Sweat that bridges two battery contacts will corrode them and drain the pack. Please design what keeps it out, in a case worn on the forearm.

The battery swings up under a circuit board; in place, its top lies 1.2 mm below the board. Two spring contacts come down from the board, 5 mm apart. Take the point midway between them as datum. Each has a 2 mm collar at the board and a 1 mm plunger that must move freely. They pass through a window in the case, centred on the datum, 6.2 by 10.6 mm with 2 mm corners.

The pack is changed daily by hand and sits on a catch with a little play; it should not rattle. There are two packs to a product, so 200 pieces a year.

The gap is only 1.2 mm and opens every day, so the seal must spring back and close with little force. Closed-cell sponge does both and soaks up no sweat. It is laser-cut from self-adhesive sheet, which needs no tool, and sticks to the board.

I make it 6 by 10.4 mm with 2 mm corners, 0.1 mm clear of the window all round. At 2 mm thick it is squeezed by 0.8 mm, or 40%, and so also presses the pack down on its catch and takes up the rattle.

One hole for both contacts would let a drop join them. Two holes of 2 mm, 5 mm apart, leave a 3 mm wall between them and shut each contact in by itself. They fit round the collars and leave 0.5 mm round each plunger. The outer walls are 1.7 mm or more.

The model, in FreeCAD:

```python
"""Contact seal. Closed-cell sponge between board and pack: it shuts each contact in by itself, and presses the pack on its catch."""

import FreeCAD as App
import Part
from FreeCAD import Vector

BATTERY_X = 25.3
CONTACTS = [(s * BATTERY_X - 5.3, y) for s in (-1, 1) for y in (-17, -12)]  # plus and minus of each pack
SEAL = (6, 10.4, 2)
SEAL_HOLE = 2
CONTACT_PITCH = CONTACTS[1][1] - CONTACTS[0][1]

seal = Part.makeBox(*SEAL, Vector(-SEAL[0] / 2, -SEAL[1] / 2, 0))
corners = [
    e for e in seal.Edges
    if abs(e.Vertexes[0].Z - e.Vertexes[1].Z) > SEAL[2] / 2
]
seal = seal.makeFillet(2, corners)

holes = [
    Part.makeCylinder(SEAL_HOLE / 2, SEAL[2], Vector(0, s * CONTACT_PITCH / 2, 0))
    for s in (-1, 1)
]
result = seal.cut(holes)
Part.show(result)
```
